This lid closes the battery bay of a small aircraft and comes off by hand at every battery change, in light rain too. 1,500 a year.

Take the rear sill corner as datum, y forward, z up. The opening is 153 long with upright ends; its sill falls 14 toward the front. The body is 128 wide at the rear sill and 101 at the front, with 8 mm walls, and its back stands 32 and 27 above the sill there. The lid carries on that shape.

A latch hook is glued in at each end. Its foot, 12 wide, bears upward on a flat that lies 9 to 26 from the end, 22 above the sill at the rear and 18 at the front. Its leaf rises through the lid within 10.6 of the end. Its cap, 18 wide, reaches 12.5 from the end, lies 12 above the flat and moves 7 inward. Air lifts the lid with about 7 N.

Seven newtons is little, so weight and fit settle this lid. I mould it in rigid polyurethane foam as an 8 mm arch, pulled from the mould the way it lifts. A 0.3 mm gap at each end lets it drop in without rubbing; its sides rest on the sill.

The latches only hold it down, so four lugs locate it sideways. Each is 14 mm long and 6 mm thick, reaches 5 mm below the sill and stands 0.3 mm inside the body's wall, with its middle 30 mm from an end.

At each end the arch thickens into a pad with a flat underside for the hook's foot. The leaf needs a slot through the roof, which would let rain onto the battery. I raise a coaming round three sides of the slot, 11 mm above the foot's flat. The cap passes 1 mm over it and roofs the slot. Foam above that height is cleared for the cap's full 7 mm of travel.

The front coaming needs more than the cap's clearing. The lid's back rises rearward and reaches the coaming's height 10 mm from the front end, so a floor cleared only for the cap would lie level with the coaming's top, and rain would run forward over it onto the battery. I clear the foam round the front coaming 2 mm deeper, to 9 mm above the foot's flat, 24 mm wide and out to the lid's end. The coaming stands 2 mm above that floor, and the water drains past the slot through a channel 3.5 mm wide on each side.

The part in CadQuery (millimetres):

```python
"""Front hatch."""

import math
import cadquery as cq

HERE = cq.Location()
SIDES = (1, -1)  # right, left
GLUE = 0.05  # bond line, a side
SEAM = 0.3  # gap at a hatch's ends and beside its lugs
HULL = [
    (-850, 7, 59, 78, 2.3, 66),
    (-800, 14, 47, 86, 2.3, 60),
    (-720, 22, 40, 95, 2.4, 58),
    (-650, 28, 36, 103, 2.4, 63),
    (-585, 33, 33, 111, 2.5, 68),
    (-480, 44, 27, 124, 2.5, 74),
    (-400, 55, 23, 137, 2.6, 80),
    (-320, 65, 19, 155, 2.6, 87),
    (-240, 70, 17, 165, 2.6, 91),
    (-120, 72, 16, 168, 2.6, 92),
    (20, 71, 17, 166, 2.6, 92),
    (100, 67, 22, 159, 2.5, 91),
    (165, 59, 30, 149, 2.3, 90),
    (205, 52, 37, 140, 2.1, 89),
    (228, 46, 42, 134, 2, 88),
]
WALL = 8
HATCH_REAR, HATCH_FRONT = (22, 134), (175, 120)  # ends of the sill
LATCH_Z = (22, 18)  # over the sill's rear and front ends
HATCH_R = 5
LUG_L, LUG_T, LUG_DROP, LUG_INSET = 14, 6, 5, 30  # locating lugs under a hatch
LATCH_W = 12
LATCH_T = 1.6
LATCH_FOOT = (9, 26)
LATCH_DEPTH = 28
COAMING_H = 11
DRAIN_W, DRAIN_H = 24, 9  # clearing round the front coaming: width, height of its floor over the foot's flat
CAP_W = 18
CAP_Y = (0.4, 12.5)
CAP_TRAVEL = 7


def pad(x, y, z, at=HERE):
    """A block between three pairs of faces."""
    middle = cq.Location((sum(x) / 2, sum(y) / 2, sum(z) / 2))
    return cq.Workplane(cq.Plane(at * middle)).box(abs(x[1] - x[0]), abs(y[1] - y[0]), abs(z[1] - z[0]))


def both(size, middle=0):
    return (middle - size / 2, middle + size / 2)


def row_at(rows, place):
    """A table's row between two of its rows."""
    a, b = next(((a, b) for a, b in zip(rows, rows[1:]) if place <= b[0]), rows[-2:])
    return tuple(u + (v - u) * (place - a[0]) / (b[0] - a[0]) for u, v in zip(a, b))


def oval(y, half, low, high, n, mid, inset=0):
    """A cross-section of the fuselage."""
    points = []
    for k in range(24):
        c, s = -math.cos(k * math.pi / 12), math.sin(k * math.pi / 12)
        r = (abs(c) ** n + abs(s) ** n) ** (-1 / n)
        points.append(cq.Vector((half - inset) * r * c, y, mid + ((high - mid if s > 0 else mid - low) - inset) * r * s))
    return cq.Wire.assembleEdges([cq.Edge.makeSpline(points, periodic=True, parameters=list(range(25)))])


def half_width(y, z, inset=0):
    _, half, low, high, n, mid = row_at(HULL, y)
    return (half - inset) * (1 - (abs(z - mid) / ((high - mid if z > mid else mid - low) - inset)) ** n) ** (1 / n)


def hull(inset=0):
    """The fuselage from nose to tail, or the room at that depth inside it."""
    return cq.Workplane(obj=cq.Solid.makeLoft([oval(*row, inset) for row in HULL if row[1] > inset + 2]))


# The hatch's frame is at the rear corner of the sill, z the way the hatch lifts
back = (0, -HATCH_REAR[0], -HATCH_REAR[1])
y, z = HATCH_FRONT[0] - HATCH_REAR[0], HATCH_FRONT[1] - HATCH_REAR[1]

# On each end face, y into the hatch
latch_frames = [
    cq.Location((0, 0, LATCH_Z[0])),
    cq.Location((0, y, z + LATCH_Z[1]), (0, 0, 1), 180),
]


def hatch_outline(gap=0, lift=0):
    """The side view of a hatch, right across the fuselage."""
    return (
        cq.Workplane("YZ")
        .polyline([(gap, lift + gap * z / y), (y - gap, lift + z - gap * z / y), (y - gap, 150), (gap, 150)])
        .close()
        .extrude(120, both=True)
        .edges("|X and (not >Z)")
        .fillet(HATCH_R)
    )


lugs = []
for place in (LUG_INSET, y - LUG_INSET):
    ends = [(HATCH_REAR[0] + u, HATCH_REAR[1] + u * z / y - drop) for u in both(LUG_L, place) for drop in (0, LUG_DROP)]
    x = min(half_width(*end, WALL) for end in ends) - SEAM
    lugs += [((s * (x - LUG_T), s * x), both(LUG_L, place), place * z / y) for s in SIDES]

room = hull(WALL).translate(back).intersect(hatch_outline(-2, -2))
for frame in latch_frames:
    room = room.cut(pad(both(2 * LATCH_W), (-5, LATCH_FOOT[1] + 4), (0, 60), frame))
for (inner, outer), span, _ in lugs:
    room = room.cut(pad((inner, 2 * outer), span, (-30, 150)))

shell = hull().translate(back).intersect(hatch_outline(SEAM)).cut(room)
for across, span, sill in lugs:
    shell = shell.union(pad(across, span, (sill - LUG_DROP, sill + 5)))

# rain off the back drains past the front coaming
shell = shell.cut(pad(both(DRAIN_W), (-1, CAP_Y[1] + CAP_TRAVEL), (DRAIN_H, 60), latch_frames[1]))
for frame in latch_frames:
    shell = (
        shell.union(pad(both(CAP_W - 1), (SEAM, CAP_Y[1]), (0, COAMING_H), frame))
        .cut(pad(both(CAP_W + 2), (-1, CAP_Y[1] + CAP_TRAVEL), (COAMING_H, 60), frame))
        .cut(pad(both(LATCH_W + 0.6), (-1, LATCH_FOOT[0] + LATCH_T + GLUE), (-1, 60), frame))
        .cut(pad(both(LATCH_W + 4), (-1, LATCH_FOOT[1] + 0.5), (-LATCH_DEPTH, 0), frame))
    )

result = shell
```
